- Left track of a switchboard cradle. A 110 kg circuit breaker rolls in and out on it and must not tip up inside.
- Datum: x leftward from the breaker's middle, y rearward from its front plate (connected), z up from the floor.
- Cradle side: inner face at x 279, starting at y 6. This part is welded to it.
- Extension rail, 10 x 30, slides 250 forward on this part: x 255.5 to 265.5, underside z 88, y -6 to 410. Its two screws, heads 10, go in from outside at z 103, y 290 and 398.
- Beside it, from y 22 to 414, welded into this part: a fixed guide (x 266 to 276), whose slot holds those screw heads down, and a lip (x 253 to 255).
- Rollers of 32 diameter run at z 118.5. Rolled out, they stand at y -240 and -70 and must lift straight up.
- Load: half the breaker, 540 N.
- Room: breaker's side plate at x 249.
- 600 a year.

The rail must carry a sliding rail, hold rollers down inside the cradle and release them outside it. A channel does all three: 3 mm steel, laser cut, folded, and zinc plated only after welding, 70 high and 26 wide, with its web against the cradle side.

The lower flange carries the extension rail at z 88. The upper one lies at z 152, 1.5 mm above the rollers (118.5 + 32 = 150.5), so the breaker can't tip. It stops at y -3, because the rear rollers reach back to y -54 when they are lifted off.

The lower flange runs on to y -68. The drawn-out rail ends at y -256, so it overhangs by 188 mm; from the cradle side's front edge it would be 262. Along this nose the web tapers from 51 to 17 mm high, as the bending fades toward the tip.

Two 11 mm holes let the 10 mm screw heads through to the extension rail. The nose also has a 3.5 x 35 slot in its floor.

The model, in FreeCAD:

```python
"""Rail left. Here x runs rightward from the breaker's middle, so the rail lies at negative x."""

import FreeCAD as App
import Part
from FreeCAD import Vector

CLEAR = {3: 3.4, 4: 4.5, 5: 5.5, 6: 6.6, 8: 9, 10: 11, 12: 13.5}
EDGE_BREAK, SHORT_EDGE = 0.3, 7  # large sheets: the break on their cut edges, left undrawn on shorter edges
CRADLE_IN = 279
RAIL_T, RAIL_IN, RAIL_Z, RAIL_Y = 3, 253, (85, 155), (-68, 416)
BEND_R = 2  # inner radius at each bend
TRACK_X = 260.5
TRACK_H = 30
TRACK_Z = RAIL_Z[0] + RAIL_T
TRACK_SCREWS = (290, 398)
TRACK_MIDDLE = TRACK_Z + TRACK_H / 2
RAIL_SLOT_W, RAIL_SLOT_Y = 3.5, (-35, 0)


def along(edge, direction):
    """Whether an edge is straight and parallel to a unit vector."""
    span = edge.Vertexes[-1].Point - edge.Vertexes[0].Point
    return abs(span.dot(direction)) > edge.Length - 0.01


def rounded_block(x, low, high, radius):
    """A block along the rail from x to the open side, rounded along its two edges at x."""
    block = Part.makeBox(-RAIL_IN - x, RAIL_Y[1] - RAIL_Y[0], high - low, Vector(x, RAIL_Y[0], low))
    return block.makeFillet(radius, [e for e in block.Edges
                                     if along(e, Vector(0, 1, 0)) and abs(e.CenterOfMass.x - x) < 0.01])


def make_rail_left():
    # C section, open toward the middle
    outside = rounded_block(-CRADLE_IN, *RAIL_Z, BEND_R + RAIL_T)
    inside = rounded_block(-CRADLE_IN + RAIL_T, RAIL_Z[0] + RAIL_T, RAIL_Z[1] - RAIL_T, BEND_R)
    piece = outside.cut(inside)

    # Sloping front end
    corners = [(RAIL_Y[0], 102), (-58, 107), (-3, 136), (-3, RAIL_Z[1]), (RAIL_Y[0], RAIL_Z[1])]
    points = [Vector(-CRADLE_IN, y, z) for y, z in corners]
    front = Part.Face(Part.makePolygon(points + points[:1]))
    piece = piece.cut(front.extrude(Vector(CRADLE_IN - RAIL_IN, 0, 0)))

    # Slot in the lower flange
    slot = Part.makeBox(RAIL_SLOT_W, RAIL_SLOT_Y[1] - RAIL_SLOT_Y[0], RAIL_T,
                        Vector(-TRACK_X - RAIL_SLOT_W / 2, RAIL_SLOT_Y[0], RAIL_Z[0]))
    slot = slot.makeFillet(1, [e for e in slot.Edges if along(e, Vector(0, 0, 1))])
    piece = piece.cut(slot)

    # Track screws
    for y in TRACK_SCREWS:
        piece = piece.cut(Part.makeCylinder(CLEAR[10] / 2, CRADLE_IN - RAIL_IN,
                                            Vector(-CRADLE_IN, y, TRACK_MIDDLE), Vector(1, 0, 0)))
    piece = piece.removeSplitter()

    # Break the cut edges, but not the smooth lines where the bends begin and end
    bend_x = -CRADLE_IN + RAIL_T + BEND_R
    edges = [e for e in piece.Edges
             if e.Length > SHORT_EDGE and not (along(e, Vector(0, 1, 0)) and e.CenterOfMass.x < bend_x + 0.01)]
    return piece.makeChamfer(EDGE_BREAK, edges)


result = make_rail_left()
Part.show(result)
```
